The belt side of a robot's wrist housing needs a cover that also carries the end of a shaft. Take the floor of the housing's cover seat as zero, outward positive. The seat is 98 mm across to H7 and 4 mm deep, with five M4 holes evenly spaced on an 86 mm circle, tapped 9 mm deep. On the same centre, an 8 x 16 x 5 mm ball bearing lies from 0 to 5, and the 8 mm shaft ends at 5. A pulley hub 0.5 mm below the bearing keeps it from falling inward. The bearing puts about 80 N of belt pull on the cover while the shaft turns at 3,000 rpm. People brush past the outside, so screw heads mustn't stand out. Quantity: 800 a year.

The cover locates a bearing, so what counts is that its rim and the bearing seat share one centre. Both are turned in one chucking from 6061-T6.

The rim is 97.96 mm across for the H7 seat. The bearing is pressed into a bore of 15.99 mm, 5 mm deep. Behind it, a 14 mm relief goes 2 mm further, so the shaft's end and the inner ring touch nothing.

A plate of 6 mm would not cover that relief. The middle therefore rises to 11 mm in a dome 58 mm wide at its foot, which leaves 4 mm of metal over the shaft. The rim stays at 6 mm, 2 mm of it above the housing.

The five screws sit in 8.5 mm counterbores, 3 mm deep. Button heads of M4 are 2.2 mm high and disappear in them, with 3 mm of metal below. The cover is tumbled, then painted on the outside only. A coat of 0.06 mm would bring the rim to 98.08 mm, too big for its seat, so the lower 4 mm of the rim, the underside and the bearing's bore are masked.

The part in CadQuery (millimetres):

```python
"""Wrist cover."""

import cadquery as cq

CLEAR = {3: 3.4, 4: 4.5, 5: 5.5, 6: 6.6, 8: 9, 10: 11, 12: 13.5, 16: 18}
LEAD_IN = 0.5

SLIP = 0.02
BEARING_PRESS = 0.01
WRIST_COVER_D = 98
WRIST_COVER_T = 6
DOME_D = 58
DOME_H = 11
BEARING_688 = (8, 16, 5)

WRIST_COVER_R, SEAT_688 = WRIST_COVER_D / 2 - SLIP, (BEARING_688[1] - BEARING_PRESS) / 2
WRIST_COVER_PROFILE = [
    (0, 7), (7, 7), (7, 5), (SEAT_688, 5), (SEAT_688, LEAD_IN), (SEAT_688 + LEAD_IN, 0),
    (WRIST_COVER_R - LEAD_IN, 0), (WRIST_COVER_R, LEAD_IN), (WRIST_COVER_R, WRIST_COVER_T - 1),
    (WRIST_COVER_R - 1, WRIST_COVER_T), (DOME_D / 2, WRIST_COVER_T), (DOME_D / 2 - 5, DOME_H), (0, DOME_H),
]

piece = (
    cq.Workplane("XZ")
    .polyline(WRIST_COVER_PROFILE)
    .close()
    .revolve(360, (0, 0), (0, 1))
)

# counterbored screws
piece = (
    piece.copyWorkplane(cq.Workplane("XY", origin=(0, 0, WRIST_COVER_T)))
    .polarArray(86 / 2, -5, 360, 5)
    .cboreHole(CLEAR[4], 8.5, WRIST_COVER_T - 3)
)

result = piece
```
